We need 200 a year of the core of an exoskeleton's knee drive, which sits between two 5 mm side plates whose inner faces are 22 mm apart; they carry the knee pivot, our datum, with x forward and y up along the drive. A 60 mm motor stands on it at x = 58, y = 188, with a 16.6 mm pilot 2 mm long, four M4 threads at ±9 by ±7 mm and a 12 mm screw coming down its middle, while a 9 mm wide rail lies with its back at x = 77 from y = 70 to 176, tapped M3 by 5.5 deep at y = 83, 123 and 163, and three M6 bolts from the thigh enter at x = 25, y = 125, 147 and 169. The motor thrusts with 3.7 kN up and 6.3 kN down, the rail is pulled off its seat with up to 3 kN and pushed onto it with up to 1.8 kN, the thigh bolts pass on up to 230 N m, and a crosshead, a link and a crank with a round guard of 46.5 mm radius must move inside.

The piece has to tie motor, rail and thigh together round a moving linkage, so I make it an arch, open toward the pivot. It is milled from 7075-T6 plate as one outline 22 mm thick, and the side plates close it into a box.

An 8 mm roof carries the motor. Its 17 mm recess leaves the pilot 0.4 mm of play, so that the motor can be centred on the rail before its screws are drawn up. The channel below is 45 mm wide. The wall behind the rail is 9 mm thick, with the M3 heads sunk to leave 5.5 mm, so 10 mm screws reach 4.5 mm into the rail. With the knee fully bent the carriage stands at y = 88, and the screw at y = 83 takes nearly all of the 3 kN pull. These screws must therefore be of class 12.9, with a proof load of 4.9 kN in M3; class 8.8 has only 2.9 kN.

The other wall is 15 mm thick and takes the M6 threads. Two 5 mm dowels locate the side plates, and M4 threads hold them. At the front a lip passes the guard at about 1 mm, which keeps fingers out.

CAD program (CadQuery, mm):

```python
"""Knee frame."""

from math import sin, tan
import cadquery as cq

CLEAR = {3: 3.4, 4: 4.5}
LEAD_IN = 0.4
UNDER = 0.02  # holes that grip a dowel or a bearing are reamed or bored so much under size
BASE_SCREWS = [(x, y) for x in (-9, 9) for y in (-7, 7)]
FRAME_HALF = 11
DOWEL_SEAT = round(5 - UNDER, 2)
SCREW_D = 12
ROOF_T = 8
GUIDE_BACK = 19
GUIDE_SCREW = 3
RAIL_SEAT = 5.5
OFFSET = 58
BASE = 188
RAIL_SCREWS = (83, 123, 163)
SCREWS = [(-11, 54.5), (64.5, 52.5), (24, 94), (25, 186), (87, 186)]
DOWELS = [(8, 60), (25, 158)]
SOCKET_BOLTS = [(25, 125), (25, 147), (25, 169)]


def cradle(x, y, near, far):
    """The notch in a case that the motor's round foot sits in, between ears of those heights."""
    return [(x - 30.5, near), (x - 30.5, y + 8, 10), (x - 21.5, y, 7), (x + 21.5, y, 7), (x + 30.5, y + 8, 10), (x + 30.5, far)]


KNEE_TOP = [(-20, 58, 20), (17, 84, 15), (17, 204, 4), (22, 210, 1), *cradle(OFFSET, BASE, 210, 232), (92, 232, 1), (96, 227, 2), (96, 180, 2), (86, 173, 7), (86, 55, 5), (66, 47, 10)]
KNEE_LIP = [(54, -5, 30), (48.4, -19, 1), (44.2, -17.5, 0.5), (49.5, -4, 20)]  # passes the guard at 1 mm
KNEE_FRAME = [*KNEE_TOP, *KNEE_LIP, (57.5, 30, 20), (58.5, 58.5, 3), (80.5, 58.5, 3.4), (80.5, 65.5, 3.4), (77, 65.5), (77, 180, 3.4), (32, 180, 4), (32, 100, 30),
              (19, 48.5, 12), (-19.5, 48.5, 4), (-21.5, 36, 1), (-25.8, 36, 1)]


def outline(points):
    """A closed wire through corners (x, y) or (x, y, radius)."""
    corners = [cq.Vector(p[0], p[1]) for p in points]
    path = cq.Workplane("XY")
    for k, (corner, point) in enumerate(zip(corners, points)):
        radius = point[2] if len(point) > 2 else 0
        back = (corners[k - 1] - corner).normalized()
        on = (corners[(k + 1) % len(corners)] - corner).normalized()
        half = back.getAngle(on) / 2
        first = corner + back * (radius / tan(half))
        path = path.lineTo(first.x, first.y) if k else path.moveTo(first.x, first.y)
        if radius:
            crown = corner + (back + on).normalized() * (radius / sin(half) - radius)
            last = corner + on * (radius / tan(half))
            path = path.threePointArc((crown.x, crown.y), (last.x, last.y))
    return path.close()


bolt_d = 6

top = cq.Workplane("XY", origin=(0, 0, FRAME_HALF))
base = cq.Workplane("ZX", origin=(OFFSET, BASE, 0))
side = cq.Workplane("YZ", origin=(OFFSET + GUIDE_BACK + 26, 0, 0))

result = (
    outline(KNEE_FRAME)
    .extrude(FRAME_HALF, both=True)
    .copyWorkplane(top)
    .pushPoints(SCREWS)
    .hole(4, 2 * FRAME_HALF)
    .copyWorkplane(top)
    .pushPoints(SOCKET_BOLTS)
    .hole(bolt_d, 2 * FRAME_HALF)
    .copyWorkplane(top)
    .pushPoints(DOWELS)
    .cskHole(DOWEL_SEAT, DOWEL_SEAT + 2 * LEAD_IN, 90, 2 * FRAME_HALF)
    .copyWorkplane(base)
    .pushPoints([(0, 0)])
    .cboreHole(SCREW_D + 1.5, 17, 2.5, ROOF_T)
    .copyWorkplane(base)
    .pushPoints([(z, x) for x, z in BASE_SCREWS])
    .hole(CLEAR[4], ROOF_T)
    .copyWorkplane(side)
    .pushPoints([(y, 0) for y in RAIL_SCREWS])
    .cboreHole(CLEAR[GUIDE_SCREW], 2 * GUIDE_SCREW + 0.2, 26 - RAIL_SEAT, 26)
)
```
